- Holds a hand pump's glass cylinder and the guard round it down on the valve block. It also covers the guard between the drum's cover and the lowered sleeve. Datum: the top face of the guard's foot.
- Guard: foot 22 mm across, tube above it 19 mm, with a 0.4 mm radius in the corner between them.
- Valve block: a cup threaded M27 × 1.5 outside, its top 0.5 mm below the datum.
- Another nut on the same cup ends 6.9 mm below the datum. One 32 mm octagonal key must serve both.
- Cover ring: hole 21.3 mm, underside 2.9 mm up.
- Sleeve: its lower edge comes down to 9 mm, or 1 mm either way after volume correction. Inside that edge its floor is hollow, rising to 12.6 mm at the guard.
- Load: 20 N sideways on the pump, 248 mm up, tips the guard's foot.
- Steam at 121 °C, splashes; 20,000 a year.

Two jobs give two forms in one moulding: a wide nut below and a thin neck above. Autoclavable PP serves, as no reagent runs through it.

- **Thread:** M27 × 1.5, with 5.8 mm engaged on the cup. The side load tips the guard's foot with 20 × 248 = 4,960 N mm. The nut holds down one half of the foot's rim while the other half bears below, their centres about 4 × 10.25 / π = 13 mm apart, so the nut takes about 4,960 / 13 = 380 N. Over half the thread's circumference that is 380 / (0.5 × π × 27 × 5.8) = 1.5 MPa, low for PP.
- **Pressing face:** it lies on the foot 0.5 mm before it could reach the cup's top, so the clamp always acts on the glass. The hole's lower edge has a 0.5 mm chamfer: left sharp, it would land on the radius at the guard's foot and hold the face about 0.09 mm up.
- **Flats:** eight, 32 mm across, for the shared key. They end 0.5 mm under the cover ring, and the lower edge stays 0.6 mm above the other nut.
- **Neck:** 21 mm across, with a 19.3 mm hole round the guard. It rises to 10.4 mm, 1.4 mm into the sleeve's hollow in the middle setting, so the guard is hidden there when the pump is down. With the volume corrected fully downward, the stroke starts 1 mm higher, so the sleeve's edge stands at 10 mm. The neck still ends 0.4 mm above that edge, where one of 9.8 mm would leave a 0.2 mm slit that bares the guard. In the lowest setting it clears the sleeve's hollow by about 0.7 mm.

The core unscrews from the mould.

CAD program (OpenSCAD, mm):

```openscad
// Cylinder nut. Origin on the face that presses the guard's foot.

$fn = 96;

PLAY = 0.15;  // a side, between mouldings
FLOOR_Z = 54;
NECK_TOP = 76.9;  // hides the guard even with the sleeve in its highest setting
FLANGE_H = 3.5;
GUARD_D = 19;
FOOT_H = 6.6;
SEAL_T = 1.2;
NECK_D = 21;
GLASS_Z = FLOOR_Z + SEAL_T;
GUARD_Z = GLASS_Z + FLANGE_H + SEAL_T;
DECK_T = 2;
CUP_D = 27;
// drum nut and cylinder nut share the cup's thread and one key
NUT_FLATS = 32;
DRUM_NUT_H = 3.6;
NUT_GAP = 0.6;
NUT_LOW = FLOOR_Z + DECK_T + DRUM_NUT_H + NUT_GAP - GUARD_Z - FOOT_H;

low = NUT_LOW;
neck = NECK_TOP - GUARD_Z - FOOT_H;
hole = GUARD_D / 2 + PLAY;
hole_chamfer = 0.5;  // clears the radius at the guard's foot
key_top = 2.4;
key_taper = 1;  // degrees
eps = 0.01;

// eight flats for the key
module key_flats() {
    h = key_top - low;
    to_corner = 1 / cos(180 / 8);
    translate([0, 0, low])
        rotate(22.5)
            cylinder(h = h,
                     r1 = NUT_FLATS / 2 * to_corner,
                     r2 = (NUT_FLATS / 2 - h * tan(key_taper)) * to_corner,
                     $fn = 8);
}

difference() {
    union() {
        key_flats();
        cylinder(h = neck, r1 = NECK_D / 2 + 0.05, r2 = NECK_D / 2 - 0.05);
    }
    translate([0, 0, low - eps])
        cylinder(h = -low + eps, d = CUP_D);
    translate([0, 0, -eps])
        cylinder(h = neck + 2 * eps, r = hole);
    translate([0, 0, -eps])
        cylinder(h = hole_chamfer + 2 * eps, r1 = hole + hole_chamfer + eps, r2 = hole - eps);
}
```
